Beside each arm of a picking robot, three 30 x 30 slotted rails lie above one another with gaps of 15 mm. The arm pushes the top rail down with up to 1.6 kN, and that push has to reach the bottom rail through the middle one. We need the piece that fills each gap. The rails' facing sides have slots 8.2 mm wide along their middles. Behind lips 2.2 mm thick the slots widen to 16.5 mm, and the walls beside them are 1.45 mm thick. At each place the middle rail also has a 9 mm hole straight through, and one M6 screw runs down through the whole stack and clamps it with some 6 kN. The piece should stay in place on the middle rail while the stack is put together. It is outdoors-wet at times. 200 a year.

A short tube round the screw puts the load straight in line with the clamp. It is 15 mm long to fill the gap, with a 6.6 mm bore for the M6.

The diameter has to bridge the slot. At 20 mm, about 140 mm² still bears on the lands beside it: (6,000 + 1,600) / 140 = 54 MPa. But most of that land is lip, which overhangs by (16.5 - 8.2) / 2 = 4.15 mm: an even 54 MPa would bend it with 3 × 54 × 4.15² / 2.2² = 576 MPa, and rails of 6063-T6 may yield at 170 MPa. So the walls beside the slot have to take the load, and a 20 mm face covers only some 20 mm² of them: 7,600 / 20 = 380 MPa. Such a spacer could press the lips in and let the screw go slack. So it is 26 mm across, which still lies within the 30 mm rail and covers some 52 mm² of the walls: 7,600 / 52 = 146 MPa, which they bear.

A pilot 8.9 mm across and 2 mm long enters the middle rail's 9 mm hole, so the spacer can't slide along the slot; it is glued there before the stack is closed.

It is turned from 6061-T6 bar, which gives square, parallel faces, and painted with the fitting faces masked.

The part in build123d (millimetres):

```python
"""Rail spacer."""

import math
from build123d import *

CLEAR = {3: 3.4, 4: 4.5, 5: 5.5, 6: 6.6, 8: 9, 10: 11}
LEAD_IN = 0.4
RAIL = 30
DECK_TOP = 865
RIM_Z = 745
UPPER_Z = DECK_TOP - RAIL / 2
LOWER_Z = RIM_Z + RAIL / 2
BRACE_Z = (UPPER_Z + LOWER_Z) / 2
SPACER_D, SPACER_L, SPACER_PILOT = 26, UPPER_Z - BRACE_Z - RAIL, 9  # wide enough to stand on the walls beside the slot, not only on its lips


def broken(points, size=LEAD_IN):
    """A turned outline (r, z) with a lead-in on each square outside corner."""
    ring, out = [Vector(p) for p in points], []
    sense = sum(p.cross(q).Z for p, q in zip(ring, ring[1:] + ring[:1]))
    for before, p, after in zip(ring[-1:] + ring, ring, ring[1:] + ring[:1]):
        u, v = (p - before).normalized(), (after - p).normalized()
        step = min((p - before).length, (after - p).length)
        cut = step if step < 2 * size else size
        out += [p - u * cut, p + v * cut] if p.X > 0 and u.cross(v).Z * math.copysign(1, sense) > 0.99 else [p]
    return [(p.X, p.Y) for p, q in zip(out, out[1:] + out[:1]) if p != q]


def outline(points, plane=Plane.XZ):
    """A sketch from corners (u, v) or (u, v, radius)."""
    with BuildSketch(plane) as sketch:
        Polygon(*[p[:2] for p in points], align=None)
        for p in points:
            if len(p) > 2:
                fillet(sketch.vertices().sort_by_distance(p[:2])[0], p[2])
    return sketch.sketch


def rail_spacer_profile():
    pilot = SPACER_PILOT / 2 - 0.05
    return broken([(CLEAR[6] / 2, -2), (pilot, -2), (pilot, 0), (SPACER_D / 2, 0), (SPACER_D / 2, SPACER_L), (CLEAR[6] / 2, SPACER_L)], 0.3)


# Beside each arm, two of them lead its push from the top rail through the middle one to the bottom rail
with BuildPart() as part:
    revolve(outline(rail_spacer_profile()), Axis.Z)

result = part.part
```
